Two worm gearboxes drive the tracks of a small robot chassis. This part carries both and ties the frame's two side plates together at the drive end. Measured from the drive end (x) and the middle plane (y):

- Side plates: 6 mm thick, inner faces at y = ±180. Each has a notch 60.2 mm wide, centred at x = 58, whose upper edge lies 60 mm below the output axis.
- Gearboxes: centred at x = 58, y = ±95. Their feet also lie 60 mm below the output axis, with holes for M8 on 80 mm (x) by 70 mm (y). The case is 120 long and 85 wide.
- Each gearbox must be able to shift 1.5 mm either way in y before it is fixed, and stay square.
- Torque: 130 N m on each gearbox, about the y axis.
- Free room: 28 mm below the feet, and 300 mm from the drive end.
- Outdoor use, mud. 150 a year.

The part needs two things: the right height under the gearboxes, and freedom sideways. A flat plate does both, laser-cut from 6 mm S235 and welded in. It is 120 × 360, with a 60 mm tab on each side that reaches through the side plate's notch to its outer face. The tab's top bears on the notch's upper edge, so the cut notch, and not the welder, sets the gearbox's height.

The eight foot holes are slots, 8.3 wide with 3 mm of travel across the frame. An M8 screw has 0.3 mm of play lengthwise, which keeps the gearbox square, while the shaft can draw it 1.5 mm either way. At 130 N m the feet pull with 130 / 0.08 = 1,625 N, shared by two screws. The gearboxes' seats are masked from the powder coat, so that no paint creeps under the feet.

The part in FreeCAD (millimetres):

```python
"""Gearbox plate."""

import FreeCAD as App
import Part
from FreeCAD import Vector

FRAME_W = 360
PLATE_T = 6
DECK_L = 120  # the gearbox plate
TAB_L = 60
PLATE_Y = FRAME_W / 2 + PLATE_T  # outer face of a side plate
SPROCKET_X = 58
GEAR_Y = 95
FOOT_HOLES = (80, 70)
DECK_SLOT_W, DECK_SLOT_TRAVEL = 8.3, 3  # narrow slots keep the gearbox square, and let it follow its shaft sideways


def slot(x, y):
    """A slot along y through the plate, centred on x, y."""
    r = DECK_SLOT_W / 2
    h = DECK_SLOT_TRAVEL / 2
    a, b = Vector(x + r, y - h, 0), Vector(x + r, y + h, 0)
    c, d = Vector(x - r, y + h, 0), Vector(x - r, y - h, 0)
    wire = Part.Wire([
        Part.LineSegment(a, b).toShape(),
        Part.Arc(b, Vector(x, y + h + r, 0), c).toShape(),
        Part.LineSegment(c, d).toShape(),
        Part.Arc(d, Vector(x, y - h - r, 0), a).toShape(),
    ])
    return Part.Face(wire).extrude(Vector(0, 0, PLATE_T))


deck = Part.makeBox(DECK_L, FRAME_W, PLATE_T, Vector(0, -FRAME_W / 2, 0))
tabs = Part.makeBox(TAB_L, 2 * PLATE_Y, PLATE_T, Vector(SPROCKET_X - TAB_L / 2, -PLATE_Y, 0))
plate = deck.fuse(tabs).removeSplitter()

slots = [
    slot(SPROCKET_X + dx, gear_y + dy)
    for gear_y in (-GEAR_Y, GEAR_Y)
    for dx in (-FOOT_HOLES[0] / 2, FOOT_HOLES[0] / 2)
    for dy in (-FOOT_HOLES[1] / 2, FOOT_HOLES[1] / 2)
]
plate = plate.cut(slots)

result = plate
Part.show(result)
```
